Needed: 20,000 levers a year that carry a cable cutter's upper blade and lower handle. From the pivot on the joint face (X toward the handles, this lever's plate at Z < 0), the neighbours are a crossing lever, which swings from 4° past shut to 50° open and has a stop face through (14.8, −11) at 4°; a bolt, its 8.48 mm journal ending at Z = −2.5 and its M8 × 0.75 thread running from −3.25 to −11.5, with a 4 mm nut; half a 13.5 mm coil of 1.2 mm wire with a 7 mm tangential leg; a latch that presses 28 N on a line through (12.9, 5.4) at 84°; and a moulded handle from (18.2, −18.6) at −30°, 121.5 mm long, bowed outward by 0, −0.5, 2.8, 7.8, 7.3 and 5.5 mm every 24 mm. The hand gives 300 N at 100 mm, the bolt 2.8 kN; cable to 18 mm.

Two things shape this lever: it cuts, and it holds the bolt. I forge it in 42CrMo4, then mill, tap, harden the blade and grind.

The blade reaches 33 mm from the pivot, the last 22 mm of it edge, and is hollow-edged and bevelled at 32°, so that it draws the cable in and slices it.

The journal bears on 2.5 mm of bore: 2,800 / (8.48 × 2.5) = 132 MPa. The bore is 4 mm deep, which leaves 0.75 mm before the bolt's thread would run out in the tapped part, so wear can be taken up. In a 6 mm plate only 2 mm of thread would remain. A boss, faced at 7 mm, makes it 3 mm, or four turns, and gives the nut a flat seat.

The plate's back is milled to the latch's line and also meets the open stop. A lug below it takes the shut stop. The heel rises across the joint face to centre the tang. The corners at its foot are sharp and may settle slightly under the first hard squeeze.

CAD program (CadQuery, mm):

```python
"""Rear lever."""

import cadquery as cq
from math import cos, hypot, radians, sin, sqrt, tan


def spots(place, *points):
    """Points of a shifted and turned frame, in the frame outside it."""
    return [(place * cq.Location(cq.Vector(*point))).toTuple()[0][:2] for point in points]


HEAD_ANGLE = 30  # head to handles
HEAD = cq.Location((0, 0, 0), (0, 0, 1), HEAD_ANGLE)
DRAFT, EDGE_R, CORNER_R = 7, 1, 2  # a forging die fills no sharper corners on tips and lugs
PLATE_T, PLATE_HALF, PLATE_BACK, PLATE_R = 6, 12, 14.2, 3
TIP_X, TIP_HALF, TIP_T = -33, 8.5, 1.8
TAPER_X, THIN_X = -5, -8  # from here to its tip the blade narrows, and thins
HOLLOW_AT, HOLLOW_R, BEVEL = (-16, 40), 39.8, 32  # the cutting edge
THROAT_X, THROAT_ANGLE, THROAT_DRAFT, THROAT_R = -10.5, 76, 12, 2
THROAT = cq.Plane(
    cq.Location((THROAT_X, 0, 0), (0, 0, 1), THROAT_ANGLE)
    * cq.Location((0, 0, 0), (1, 0, 0), THROAT_DRAFT - 90)
)
HUB_D, GROOVE_W, GROOVE_DEPTH, FLOOR_R = 11.5, 3, 2.6, 0.5  # the spring lies round two hubs, which bear on the bolt up to the joint face
GROOVE_R = (HUB_D + GROOVE_W) / 2
WIRE_D = 1.2
COIL_R = 6.75
LEG_L = 7
SLOT_X = COIL_R + (WIRE_D - GROOVE_W) / 2  # a leg bears on its slot's outer wall
SLOT_FROM, SLOT_TO = sqrt(GROOVE_R ** 2 - SLOT_X ** 2), LEG_L + WIRE_D
BORE_D = 8.5
PILOT_L = 2.5
THREAD_D = 8
THREAD_PITCH = 0.75
PILOT_DEPTH = PILOT_L + 2 * THREAD_PITCH  # the rear lever's bore clears the thread's run-out, with room to take up wear
BOSS_D, BOSS_H, NUT_SEAT = 16.5, 8, 7  # a boss on the rear lever's back, faced for the nut, lengthens that thread
LOWER_MOUTH = cq.Location((25, -7, 0), (1, 0, 0), 180)
LOWER_ROOT = HEAD.inverse * LOWER_MOUTH
END_R = 3.5
ROW_STEP = 12
LOWER_ROWS = [(-5.5, 5.5), (-6.5, 6), (-7.5, 6.5), (-7.5, 8), (-5, 10.5), (-2, 13), (1, 14.5), (2, 15), (0, 14.5), (-0.5, 13), (-0.5, 11.5)]
TANG_FROM, TANG_L, TANG_H, TANG_HALF_W = 1.5, 117.5, (9.2, 8), 5.6
KEY_ROWS, DIMPLE_D, DIMPLE_DEPTH = (2, 3), 3, 0.6  # dimples in each side of a tang; the sleeve fills these and can't be pulled off
LOWER_STAYS = (7, 9)
CATCH_AT, CATCH_ANGLE = (12.9, 5.4), 84  # the rear cheek bears on the rear plate's back, with its corner past centre
CATCH = cq.Location((*CATCH_AT, 0), (0, 0, 1), CATCH_ANGLE)
STEP_X = 12.7
HEEL_T = 5.8
ROOT_L, ROOT_HALF = 4.5, 4.8  # inside the grip's mouth
LUG_X = 21.5
REAR_LUG_T = 3.5
LUG_STOCK = 1
REAR_HEEL = [(STEP_X, -21.2), *spots(LOWER_ROOT, (ROOT_L, ROOT_HALF), (ROOT_L, -ROOT_HALF), (0.5, -ROOT_HALF)), (STEP_X, -12.4)]
REAR_NECK = [(-7, -10.3), *REAR_HEEL[1:-1], (14, -12.7), (12, -5), (-4, -5)]
REAR_LUG = [(STEP_X, -18), (LUG_X - 1, -18), (LUG_X - 1, LUG_STOCK - PLATE_HALF), (STEP_X, LUG_STOCK - PLATE_HALF)]
RELIEF_D, STOP_L = 6, 14  # milled reliefs along the catch and the stops
CATCH_FOOT = (CATCH_AT[0] - (CATCH_AT[1] + PLATE_HALF) / tan(radians(CATCH_ANGLE)), -PLATE_HALF)


def rounded(points, radius):
    """A polygon with round corners."""
    return cq.Sketch().polygon([*points, points[0]]).vertices().fillet(radius).reset()


def drafted(sketch, height, angle, edge_r=0):
    """A pad above or below the parting plane, with draft and a round edge."""
    part = cq.Workplane("XY").placeSketch(sketch).extrude(abs(height), taper=angle)
    if edge_r:
        part = part.faces(">Z").edges().fillet(edge_r)
    return part if height > 0 else part.mirror("XY")


def forged_pad(points, height):
    return drafted(rounded(points, CORNER_R), height, DRAFT, EDGE_R)


def arc_middle(start, end):
    """The middle of an arc that leaves its start along -X."""
    dx, dy = start[0] - end[0], start[1] - end[1]
    chord = hypot(dx, dy)
    return start[0] - chord / 2, start[1] - chord * (chord - dx) / (2 * dy)


def oval(x, y0, y1, half_w, angle):
    """A full oval across X, whose halves lean in from the parting plane."""
    y, half, top = (y0 + y1) / 2, (y1 - y0) / 2, half_w * 16 / 15
    lean = half - top * tan(radians(angle))
    poles = [(-half, 0), (-lean, top), (-0.85 * lean, top), (0.85 * lean, top), (lean, top), (half, 0)]
    return cq.Wire.assembleEdges(
        [cq.Edge.makeBezier([cq.Vector(x, y + v, side * z) for v, z in poles]) for side in (1, -1)]
    )


def bar(rows, start, end, angle):
    """A smooth bar through rows (y0, y1, half width), cut square at its start and rounded at its end."""
    curve = cq.Edge.makeSpline(
        [cq.Vector(*row) for row in rows], parameters=[i * ROW_STEP for i in range(len(rows))]
    )
    end_r = END_R * (rows[-1][1] - rows[-1][0]) / ROW_STEP

    def at(x, shut=0):
        y0, y1, half_w = curve.positionAt(x, mode="parameter").toTuple()
        return oval(x, y0 + shut * end_r, y1 - shut * end_r, half_w * (1 - 0.7 * shut), angle)

    body = cq.Solid.makeLoft([at(start + (end - end_r - start) * i / 24) for i in range(25)])
    cap = cq.Solid.makeLoft([at(end - end_r * (1 - sin(radians(a))), 1 - cos(radians(a))) for a in (0, 30, 60, 90)])
    return cq.Workplane(obj=body).union(cap)


def tang_rows(rows):
    """The tang follows the middle of its grip and tapers toward the end."""
    heights = [TANG_H[0] + (TANG_H[1] - TANG_H[0]) * i / (len(rows) - 1) for i in range(len(rows))]
    return [((a + b - h) / 2, (a + b + h) / 2, TANG_HALF_W) for (a, b), h in zip(rows, heights)]


def on_rows(rows, numbers):
    return [(i * ROW_STEP, sum(rows[i]) / 2, 0) for i in numbers]


def tang(rows, stays):
    above = 0.1
    dimple = drafted(cq.Sketch().circle(DIMPLE_D / 2), -DIMPLE_DEPTH - above, 2 * DRAFT, FLOOR_R)
    dimple = dimple.translate((0, 0, TANG_HALF_W + above))
    part = bar(tang_rows(rows), TANG_FROM, TANG_L, DRAFT)
    for spot in on_rows(rows, KEY_ROWS + stays):
        part = part.cut(dimple.translate(spot)).cut(dimple.mirror("XY").translate(spot))
    return part


def gullet():
    """The room over the hollow bevel, in front of the throat."""
    slope, below, above = tan(radians(BEVEL)), 4, 8
    size = 200
    front = (THROAT_X - size / 2 * sin(radians(THROAT_ANGLE)), size / 2 * cos(radians(THROAT_ANGLE)))
    land = (  # the blunt land that the edge is forged with; it runs round into the throat
        cq.Sketch()
        .push([HOLLOW_AT])
        .circle(HOLLOW_R - 0.4)
        .reset()
        .push([front])
        .rect(size, size, angle=THROAT_ANGLE, mode="i")
        .reset()
        .vertices()
        .fillet(THROAT_R)
        .reset()
    )
    cone = cq.Solid.makeCone(
        HOLLOW_R - below / slope, HOLLOW_R + above / slope, below + above, cq.Vector(*HOLLOW_AT, -below)
    )
    return (
        cq.Workplane(obj=cone)
        .intersect(cq.Workplane(THROAT).box(size, size, size, centered=(True, True, False)))
        .edges()
        .filter(lambda e: e.BoundingBox().zlen > 1 and e.Center().y < HOLLOW_AT[1])
        .fillet(THROAT_R)
        .union(drafted(land, above, -THROAT_DRAFT))
    )


def jaw():
    """Blade and joint plate, alike on both levers."""
    outline = (
        cq.Sketch()
        .segment((TAPER_X, -PLATE_HALF), (PLATE_BACK, -PLATE_HALF))
        .segment((PLATE_BACK, -PLATE_HALF), (PLATE_BACK, PLATE_HALF))
        .segment((PLATE_BACK, PLATE_HALF), (TAPER_X, PLATE_HALF))
        .arc(
            (TAPER_X, PLATE_HALF),
            arc_middle((TAPER_X, PLATE_HALF), (TIP_X, TIP_HALF)),
            (TIP_X, TIP_HALF),
        )
        .segment((TIP_X, TIP_HALF), (TIP_X, -TIP_HALF))
        .arc(
            (TIP_X, -TIP_HALF),
            arc_middle((TAPER_X, -PLATE_HALF), (TIP_X, -TIP_HALF)),
            (TAPER_X, -PLATE_HALF),
        )
        .assemble()
        .vertices(">X")
        .fillet(PLATE_R)
        .reset()
        .vertices("<X")
        .fillet(CORNER_R)
        .reset()
    )
    thinning = (
        cq.Workplane("XZ")
        .moveTo(THIN_X, PLATE_T)
        .threePointArc(arc_middle((THIN_X, PLATE_T), (TIP_X, TIP_T)), (TIP_X, TIP_T))
        .lineTo(TIP_X, PLATE_T + 1)
        .lineTo(THIN_X, PLATE_T + 1)
        .close()
        .extrude(PLATE_HALF, both=True)
    )
    return (
        drafted(outline, PLATE_T, DRAFT)
        .cut(thinning)
        .faces()
        .filter(lambda f: f.normalAt().z > 0.5)
        .edges()
        .filter(lambda e: abs(e.Center().x - THIN_X) > 0.1)  # plate and blade meet smoothly here
        .fillet(EDGE_R)
        .cut(gullet())
    )


def spring_groove():
    """The ring round the hub, with the slot for a leg."""
    slot = (
        cq.Workplane("XY")
        .moveTo(SLOT_X - GROOVE_W / 2, -SLOT_FROM)
        .lineTo(SLOT_X - GROOVE_W / 2, -SLOT_TO)
        .threePointArc((SLOT_X, -SLOT_TO - GROOVE_W / 2), (SLOT_X + GROOVE_W / 2, -SLOT_TO))
        .lineTo(SLOT_X + GROOVE_W / 2, -SLOT_FROM)
        .close()
        .extrude(GROOVE_DEPTH)
    )
    return (
        cq.Workplane("XY")
        .circle(HUB_D / 2 + GROOVE_W)
        .circle(HUB_D / 2)
        .extrude(GROOVE_DEPTH)
        .union(slot)
        .faces(">Z")
        .edges()
        .fillet(FLOOR_R)
    )


def rear_forging():
    return (
        jaw()
        .rotate((0, 0, 0), (1, 0, 0), 180)
        .union(forged_pad(REAR_NECK, -HEEL_T))
        .union(forged_pad(REAR_HEEL, HEEL_T))
        .union(forged_pad(REAR_LUG, REAR_LUG_T))
        .union(forged_pad(REAR_LUG, -REAR_LUG_T))
        .union(drafted(cq.Sketch().circle(BOSS_D / 2), -BOSS_H, DRAFT, EDGE_R))
        .union(tang(LOWER_ROWS, LOWER_STAYS).val().moved(LOWER_ROOT))
    )


def make_rear_lever():
    # the plate's back, which bears on the latch and on the open stop
    back = rounded([CATCH_FOOT, (2 * LUG_X, -PLATE_HALF), *spots(CATCH, (STOP_L, 0))], RELIEF_D / 2)
    # the lug's face, where it rises before the joint face
    lug_face = cq.Workplane("XY").rect(2 * LUG_X, 2 * PLATE_HALF).extrude(PLATE_T)
    nut_face = cq.Workplane("XY", origin=(0, 0, -NUT_SEAT)).circle(BOSS_D).extrude(-BOSS_H)
    return (
        rear_forging()
        .cut(cq.Workplane("XY").placeSketch(back).extrude(-PLATE_T))
        .cut(lug_face)
        .cut(spring_groove().rotate((0, 0, 0), (1, 0, 0), 180))
        .cut(nut_face)
        .copyWorkplane(cq.Workplane("XY"))
        .cboreHole(THREAD_D, BORE_D, PILOT_DEPTH)
    )


result = make_rear_lever()
```
